One pin joins a gripper's piston rod to both of its finger levers; 3,000 are needed a year. The rod is 13.9 mm in diameter, with a 3 mm hole square across its axis. Measured from that axis, a slot 4.1 mm to each side holds two rollers next to each other, each 4 mm long with a 3 mm bore, through which the fingers load the pin along the rod with up to 172 N apiece, centred 2.05 mm either side. The rollers rock on it up to 180 times a minute, greased. The fitter pushes the pin in from one side, picking up the rollers one by one, and it must come out again for service. Both ends have to stay within 13 mm of the rod's axis.

The load bends the pin between the rod's cheeks: 172 N x 3.5 mm over a section modulus of 2.5 mm³ is about 240 MPa. The rollers also rub on it. Both call for hardened 42CrMo4, turned and then ground on its shank to 2.96 mm, which leaves 0.04 mm of play in the rollers.

A 5 mm head, 0.8 mm thick, stops it on one side. On the other, a 2.3 mm groove takes a DIN 6799 E-ring, which comes off with a screwdriver. The groove starts 14 mm from the head, just clear of the rod, so the bending load never reaches it.

Beyond the groove, a 1.6 mm tail with a 0.6 mm chamfer picks up each roller. The ends lie 7.75 and 9.35 mm from the rod's axis, and the fitter can hold the rod by them.

CAD program (build123d, mm):

```python
"""Centre pin, along z. z = 0 is the underside of its head, 6.95 mm from the rod's axis."""

from build123d import *

FINE_EDGE = 0.2
PLAY = 0.04
CENTRE_HOLE = 3
CENTRE_PIN_D = CENTRE_HOLE - PLAY
PIN_HEAD_D, PIN_HEAD_H = 5, 0.8
E_RING_D = 2.3
E_GROOVE_W = 0.7  # the nearest blade to the standard's 0.64
PIN_TAIL, PIN_LEAD = 1.6, 0.6  # its tip picks up the rollers
ROD_BORE = 14
ROD_D = ROD_BORE - 0.1
E_GROOVE_Z = ROD_D + 0.1
CENTRE_PIN_L = E_GROOVE_Z + E_GROOVE_W + PIN_TAIL


def half_section(outline):
    """The sketch to revolve about z, from (diameter, z) corners."""
    with BuildSketch(Plane.XZ) as section:
        with BuildLine():
            Polyline([(d / 2, z) for d, z in outline], close=True)
        make_face()
    return section.sketch


with BuildPart() as pin:
    revolve(half_section([
        (0, -PIN_HEAD_H), (PIN_HEAD_D, -PIN_HEAD_H), (PIN_HEAD_D, 0), (CENTRE_PIN_D, 0),
        (CENTRE_PIN_D, E_GROOVE_Z), (E_RING_D, E_GROOVE_Z), (E_RING_D, E_GROOVE_Z + E_GROOVE_W),
        (CENTRE_PIN_D, E_GROOVE_Z + E_GROOVE_W), (CENTRE_PIN_D, CENTRE_PIN_L), (0, CENTRE_PIN_L),
    ]), Axis.Z)
    chamfer(pin.edges().sort_by(Axis.Z)[0], FINE_EDGE)
    chamfer(pin.edges().sort_by(Axis.Z)[-1], PIN_LEAD)

result = pin.part
```
